- The flexible cup between an above-knee stump and its rigid outer socket. It seals on the skin, so that suction holds the leg on.
- Datum: knee centre, heights along the socket's axis.
- Outer socket's inside: shaped from the wearer's scan, about 147 × 142 mm at 165 mm, floor at 73.5 mm, its edge rounded at 20 mm radius. Its brim rises from about 290 mm on the inner side to about 335 mm on the outer.
- Suction valve: an 18.6 mm neck in a soft sleeve of 22.8 mm, 84.5 mm up at the inner front.
- Two 5 mm binding posts, at about 283 mm, hang the leg on this part: some 85 N in a quick swing.
- A panel outside presses one flank inward when the wearer tightens it.
- Bare skin, sweat, daily washing. 1,500 a year, each to its own stump.

It must bend with the muscle and with the panel, and yet be airtight against skin. LDPE is soft, smooth and washable. A heated sheet is blister-formed over a model of the stump, which gives a cup without a seam for air to leak through.

The wall is 2 mm: thin enough for the panel to press in, thick enough for the posts. They bear on 2 × 5 × 2 = 20 mm², so 85 N is about 4 MPa.

Outside it is 0.4 mm smaller than the rigid socket all round, and 0.2 mm clear of its floor, so it slides in and comes out for washing. Its bottom edge keeps the 20 mm radius, which also helps the sheet to draw evenly.

The brim is trimmed 8 to 31 mm above the rigid one, so that only soft plastic meets the groin and hip. The valve's hole is drilled at 22 mm. That squeezes the sleeve's wall by a fifth and seals it.

The model, in build123d:

```python
"""Inner socket."""

import functools
import math
from bisect import bisect
from collections import namedtuple
from itertools import accumulate
from build123d import *

Cut = namedtuple("Cut", "tool d depth pitch", defaults=[0])
Bore = namedtuple("Bore", "name at along cuts")
DRILL_POINT = 140


def sin(degrees):
    return math.sin(math.radians(degrees))


def cos(degrees):
    return math.cos(math.radians(degrees))


def tan(degrees):
    return math.tan(math.radians(degrees))


def facing(at, way):
    """A place whose z points along way."""
    return Plane(at, z_dir=way).location


SOCKET_ROWS = [(40, -29, 26, -45, 20), (64, -57, 36, -75, 23), (90, -78, 46, -95, 24.8), (125, -92, 54, -110, 30.5), (165, -98.5, 56.5, -116.5, 33),
               (220, -101, 58.5, -119, 35), (280, -102.5, 60, -120.5, 36.5), (380, -105, 63, -123, 39)]
SOCKET_FULLNESS, SOCKET_WALL, SOCKET_FLOOR, LINER_T, LINER_GAP, LINER_FILLET = 2.25, 4, 73.5, 2, 0.4, 20
SOCKET_SWELL = [(40, 1), (90, 1), (125, 0), (380, 0)]  # z, and how much thicker the rigid outer socket's wall is there, where the knee's moment enters it
BINDING_AT = [(50, 283), (205, 282)]
BINDING_D = 5
LINER_BRIM = [(-115, 302), (-70, 306), (-40, 311), (-10, 321), (30, 340), (55, 355), (70, 362)]
AIR_VALVE_AT = (217, 84.5)
AIR_VALVE_PROUD = 0.5
AIR_VALVE_HOLE = 22


def outline(*items):
    """A face through corners (x, y), rounded corners (x, y, r) and [lists of points] that a spline follows."""
    runs = [[Vector(p) for p in item] if isinstance(item, list) else [Vector(item[:2])] for item in items]
    edges, ends = [], []
    for k, (item, run) in enumerate(zip(items, runs)):
        if isinstance(item, list):
            edges.append(Edge.make_spline(run))
        elif len(item) == 3:
            a, b = (runs[k - 1][-1] - run[0]).normalized(), (runs[(k + 1) % len(runs)][0] - run[0]).normalized()
            half = a.get_angle(b) / 2
            run = [run[0] + a * item[2] / tan(half), run[0] + (a + b).normalized() * item[2] * (1 / sin(half) - 1), run[0] + b * item[2] / tan(half)]
            edges.append(Edge.make_three_point_arc(*run))
        ends.append((run[0], run[-1]))
    edges += [Edge.make_line(a[1], b[0]) for a, b in zip(ends, ends[1:] + ends[:1]) if (a[1] - b[0]).length > 1e-6]
    face = Face(Wire(edges))
    return face if face.normal_at().Z > 0 else -face


def across(*items, mode=Mode.INTERSECT, plane=Plane.YZ, reach=150):
    """Extrudes an outline both ways from a middle plane."""
    return extrude(plane * outline(*items), reach, both=True, mode=mode)


def spin(profile, mode=Mode.ADD):
    """Revolves (d, z) corners about z; (d, z, r) is reached by an arc."""
    points = [Vector(0, 0, profile[0][1]), *(Vector(p[0] / 2, 0, p[1]) for p in profile), Vector(0, 0, profile[-1][1])]
    edges = []
    for a, b, corner in zip(points, points[1:] + points[:1], [*profile, (), ()]):
        if len(corner) == 3:
            rise = corner[2] - math.sqrt(corner[2] ** 2 - (b - a).length ** 2 / 4)
            edges.append(Edge.make_three_point_arc(a, (a + b) / 2 + Vector(0, 1, 0).cross(b - a).normalized() * rise, b))
        elif (b - a).length > 1e-6:
            edges.append(Edge.make_line(a, b))
    return revolve(Face(Wire(edges)), Axis.Z, mode=mode)


def drill(holes):
    """Cuts drilled, bored, reamed, tapped and countersunk holes."""
    for hole in holes:
        for tool, d, depth, _ in hole.cuts:
            profile = {"drill": [(d, 0), (d, depth), (0, depth + d / 2 / tan(DRILL_POINT / 2))], "sink": [(d, 0), (0, d / 2)],
                       "edge": [(d + 2 * depth, 0), (d - 1, depth + 0.5)]}.get(tool, [(d, 0), (d, depth)])
            add(facing(hole.at, hole.along) * spin(profile, Mode.PRIVATE), mode=Mode.SUBTRACT)


def between(rows, at):
    """A table's values at any station, on curves that never overshoot its rows."""
    k = min(max(bisect([r[0] for r in rows], at) - 1, 0), len(rows) - 2)
    rates = [[(v - u) / (b[0] - a[0]) for u, v in zip(a[1:], b[1:])] for a, b in zip(rows, rows[1:])]
    slopes = [rates[0], *([2 * p * q / (p + q) if p * q > 0 else 0 for p, q in zip(a, b)] for a, b in zip(rates, rates[1:])), rates[-1]]
    h = rows[k + 1][0] - rows[k][0]
    t = (at - rows[k][0]) / h
    return [(1 + 2 * t) * (1 - t) ** 2 * a + t * (1 - t) ** 2 * h * p + t * t * (3 - 2 * t) * b + t * t * (t - 1) * h * q
            for a, b, p, q in zip(rows[k][1:], rows[k + 1][1:], slopes[k], slopes[k + 1])]


def grown(rows, z, grow, ways):
    """The row at z with its first columns moved outward, square to the surface; ways says which way is out."""
    low, row, high = (between(rows, z + dz) for dz in (-2, 0, 2))
    return [v + way * grow * math.hypot(1, (b - a) / 4) for a, v, b, way in zip(low, row, high, ways)] + row[len(ways):]


def section(point, count):
    """A closed outline of two splines through point(0 to 360 degrees), with its points at even steps."""
    edges = []
    for start in (0, 180):
        fine = [tuple(point(start + k / 2)) for k in range(361)]
        run = [0, *accumulate(map(math.dist, fine, fine[1:]))]
        spots = [(bisect(run, s := run[-1] * k / count) - 1, s) for k in range(1, count)]
        points = [Vector(fine[i]) + (Vector(fine[i + 1]) - fine[i]) * ((s - run[i]) / (run[i + 1] - run[i])) for i, s in spots]
        ways = [(Vector(b) - a).normalized() * (run[-1] / count) for a, b in (fine[:2], fine[-2:])]
        edges.append(Edge.make_spline([fine[0], *points, fine[-1]], ways, parameters=list(range(count + 1)), scale=False))
    return Wire(edges)


def steps(a, b, count):
    return [a + (b - a) * k / count for k in range(count + 1)]


def socket_point(turn, z, grow=0, row=None):
    x0, x1, y0, y1 = row or grown(SOCKET_ROWS, z, grow, (-1, 1, -1, 1))
    r = (abs(cos(turn)) ** SOCKET_FULLNESS + abs(sin(turn)) ** SOCKET_FULLNESS) ** (-1 / SOCKET_FULLNESS)
    return Vector((x0 + x1 + (x1 - x0) * r * cos(turn)) / 2, (y0 + y1 + (y1 - y0) * r * sin(turn)) / 2, z)


def on_socket(turn, z):
    """A place on the rigid outer socket's outside, z outward and y upward."""
    round_way, up_way = socket_point(turn + 4, z) - socket_point(turn - 4, z), socket_point(turn, z + 8) - socket_point(turn, z - 8)
    return Plane(socket_point(turn, z), round_way, round_way.cross(up_way)).location


@functools.cache
def socket_skin(grow, bottom=SOCKET_ROWS[0][0], swell=False):
    levels = [bottom + (SOCKET_ROWS[-1][0] - bottom) * (0.7 * f + 0.3 * f * f) for f in steps(0, 1, 20)]
    rows = [grown(SOCKET_ROWS, z, grow - swell * between(SOCKET_SWELL, z)[0], (-1, 1, -1, 1)) for z in levels]
    return Solid.make_loft([section(lambda t: socket_point(t + 115, z, row=row), 8) for z, row in zip(levels, rows)])


AIR_VALVE = on_socket(*AIR_VALVE_AT) * Pos(0, 0, AIR_VALVE_PROUD)
AIR_VALVE_BORE = Bore("air valve", AIR_VALVE.position, -Plane(AIR_VALVE).z_dir, [Cut("drill", AIR_VALVE_HOLE, 20)])
BINDINGS = [on_socket(*spot) for spot in BINDING_AT]
BINDING_HOLES = [Bore("binding post", place.position, -Plane(place).z_dir, [Cut("drill", BINDING_D, 12)]) for place in BINDINGS]


def socket_room(wall, floor, r):
    skin = socket_skin(-wall, floor, swell=True)
    return skin.fillet(r, skin.faces().sort_by(Axis.Z)[0].edges())


def under_brim(brim):
    across(brim, (brim[-1][0], 0), (brim[0][0], 0), plane=Plane.XZ)


def liner_skin(depth=0):
    return socket_room(SOCKET_WALL + LINER_GAP + depth, SOCKET_FLOOR + LINER_GAP / 2 + depth, LINER_FILLET - depth)


with BuildPart() as liner:
    add(liner_skin())
    under_brim(LINER_BRIM)
    add(liner_skin(LINER_T), mode=Mode.SUBTRACT)
    drill([AIR_VALVE_BORE, *BINDING_HOLES])

result = liner.part
```
